- Job: give the battery tray and the electronics shelves of an outdoor robot firm fixing points inside its welded tub.
- Sits on the tub's floor, flat aluminium 5052, 4 mm thick. The floor must not be pierced here, since it keeps water out.
- Datum: the rail's middle. Shelf posts with M4 studs 8 mm long stand at ±125 and ±255 mm along it. The tray's M4 screws come at -58 and +82 mm and reach 9 mm below the rail's top.
- All fixings lie on one straight line. The posts are hexagons, 8 mm across flats.
- Load: half of a 12 kg battery and of 3 kg of electronics; at 3 g that is 221 N.
- Inside the enclosure, with some damp.
- 400 a year.

The floor is too thin for a useful thread and may not be drilled, so the threads need metal of their own on top of it. A flat bar does that with no folding. I make it 10 mm thick: the longest screw reaches 9 mm down and stops 1 mm short of the floor. Its width of 20 mm gives the 8 mm posts a full seat and leaves room for a weld along each side.

Aluminium 6061 welds to the 5052 floor. Welding softens it, but the load is little for M4 threads: the battery's 177 N falls on the two under the tray, 88 N each, and the electronics' 44 N on the four under the posts. The bar is sawn to 540 mm, which leaves 15 mm beyond the last holes. All six holes go straight through and are tapped M4 in a jig. The rail is then welded in and coated with the tub, with a silicone plug in each thread, since paint there would jam the screws.

CAD program (build123d, mm):

```python
"""Floor rail."""

from build123d import *

WHEELBASE = 380
AXLE_X = WHEELBASE / 2
RAIL_W = 20
RAIL_T = 10
RAIL_L = 540
BATTERY_X = 12
TRAY_SCREW_X = 70
SHELF_POST_X = 65
CUT = Mode.SUBTRACT
UP = (Align.CENTER, Align.CENTER, Align.MIN)


def studs(plane, points, d, height, mode=Mode.ADD):
    with Locations(*[plane.location * Pos(*p) for p in points]):
        Cylinder(d / 2, height, align=UP, mode=mode)


def pierce(plane, points, d, t):
    """Holes through a sheet that lies above the plane."""
    studs(plane, points, d, t, CUT)


SHELF_POSTS = [x + dx for x in (-AXLE_X, AXLE_X) for dx in (-SHELF_POST_X, SHELF_POST_X)]

with BuildPart() as rail:
    Box(RAIL_L, RAIL_W, RAIL_T, align=UP)
    pierce(Plane.XY, [(x, 0) for x in SHELF_POSTS], 4, RAIL_T)
    pierce(Plane.XY, [(BATTERY_X + s * TRAY_SCREW_X, 0) for s in (1, -1)], 4, RAIL_T)

result = rail.part
```
